- Holds a small brushed motor against a toy's gearbox, so that its shaft can't tilt or its can turn.
- Datum: the motor's axis, with z = 0 at the ends of two bosses on the gearbox and +z toward the motor's rear.
- Motor: 20 mm across, 15 mm over its flats (which face ±y), rear face at z = 19, 17 g. A rear boss 10 mm across stands out 2 mm.
- Two solder tags at x = ±3.2 and z = 17 reach 10.2 mm from the axis on the +y side. Their leads are soldered on and must stay clear.
- Bosses: 5.2 mm across, at (14.1, 5.1) and (−14.1, −5.1), with pilots for 2.6 × 8 mm tapping screws.
- Reaction torque: about 4.5 mN·m at most, as the motor starts.
- Make 100,000 a year, for dry indoor use.

A cap over the motor's rear does both jobs: its flats stop the can turning, and its end wall pushes the motor home. The torque is tiny, so a 1.5 mm ABS wall is ample.

The pocket fits the can with 0.16 mm of play at the bottom and opens toward its mouth by the mould's draft. That lets it slide on easily and hold the motor where it matters, at the rear. The pocket is 19 mm deep, so its floor meets the motor's rear face as the flange meets the bosses. A 10.2 mm hole clears the rear boss.

A window at least 10 mm wide runs the whole depth of the +y side. Because it is open at the mouth, the clamp passes over the tags. The flange is 2 mm thick, with rounded lugs and 2.9 mm holes for the two screws. Every opening lies along the pull, so the mould needs no slides.

The model, in FreeCAD:

```python
"""Motor clamp. About the motor's axis, with z from the bosses that carry it to the motor's rear."""

import math
import FreeCAD as App
import Part
from FreeCAD import Vector

WALL = 2.0
THIN = 1.6
DRAFT = 0.7
CLEAR = 2.9
MOTOR_SIZE, MOTOR_LONG, CLAMP_BOSS = (20, 15), 25, 6  # 130-size motor


def step(start, length, angle):
    return (start[0] + length * math.cos(math.radians(angle)), start[1] + length * math.sin(math.radians(angle)))


def bearing(a, b):
    return math.degrees(math.atan2(b[1] - a[1], b[0] - a[0]))


SLOPE = math.tan(math.radians(DRAFT))
CLAMP_SCREWS = (step((0, 0), 15, 160), step((0, 0), 15, -20))
CLAMP_DEEP = MOTOR_LONG - CLAMP_BOSS


def post(d, root, tip):
    """A round post along z, d across at its tip and drafted from its root."""
    cone = Part.makeCone(d / 2 + SLOPE * (tip - root), d / 2, tip - root, Vector(0, 0, root))
    return cone.rotated(Vector(0, 0, 0), Vector(0, 0, 1), 90)  # the seam faces y, where the motor's flats are


def rib(x0, x1, y0, y1, root, tip):
    """A rectangular rib or notch along z with these sides at its tip."""
    g = SLOPE * (tip - root)
    # a wedge tapers along y, so it is drawn lying down and turned up to z
    wedge = Part.makeWedge(x0 - g, root, -y1 - g, -y1, x0, x1 + g, tip, -y0 + g, -y0, x1)
    return wedge.rotated(Vector(0, 0, 0), Vector(1, 0, 0), 90)


def belt(a, b, r):
    """The outline that runs anticlockwise round two circles of radius r."""
    along = bearing(a, b)
    b0, b1, b2 = (Vector(*step(b, r, along + turn), 0) for turn in (-90, 0, 90))
    a0, a1, a2 = (Vector(*step(a, r, along + turn), 0) for turn in (90, 180, 270))
    edges = [
        Part.Arc(b0, b1, b2).toShape(),
        Part.LineSegment(b2, a0).toShape(),
        Part.Arc(a0, a1, a2).toShape(),
        Part.LineSegment(a2, b0).toShape(),
    ]
    return Part.Face(Part.Wire(edges))


def motor_room(grow, root, tip):
    room = post(MOTOR_SIZE[0] + 2 * grow, root, tip)
    return room.common(rib(-15, 15, -MOTOR_SIZE[1] / 2 - grow, MOTOR_SIZE[1] / 2 + grow, root, tip))


def tag_window():
    return rib(-5, 5, 5, 12, -1, CLAMP_DEEP)


lugs = [(-y, z) for y, z in CLAMP_SCREWS]
clamp = motor_room(THIN, 0, CLAMP_DEEP + THIN)
clamp = clamp.fuse(belt(*lugs, 3.2).extrude(Vector(0, 0, WALL))).removeSplitter()
clamp = clamp.cut(motor_room(0.08, -1, CLAMP_DEEP))
clamp = clamp.cut(tag_window()).removeSplitter()
clamp = clamp.cut(Part.makeCylinder(10.2 / 2, THIN, Vector(0, 0, CLAMP_DEEP)))
clamp = clamp.cut(Part.makeCone(10.2 / 2 + 0.3, 10.2 / 2, 0.3, Vector(0, 0, CLAMP_DEEP)))
for x, y in lugs:
    clamp = clamp.cut(Part.makeCylinder(CLEAR / 2, WALL, Vector(x, y, 0)))

result = clamp.removeSplitter()
Part.show(result)
```
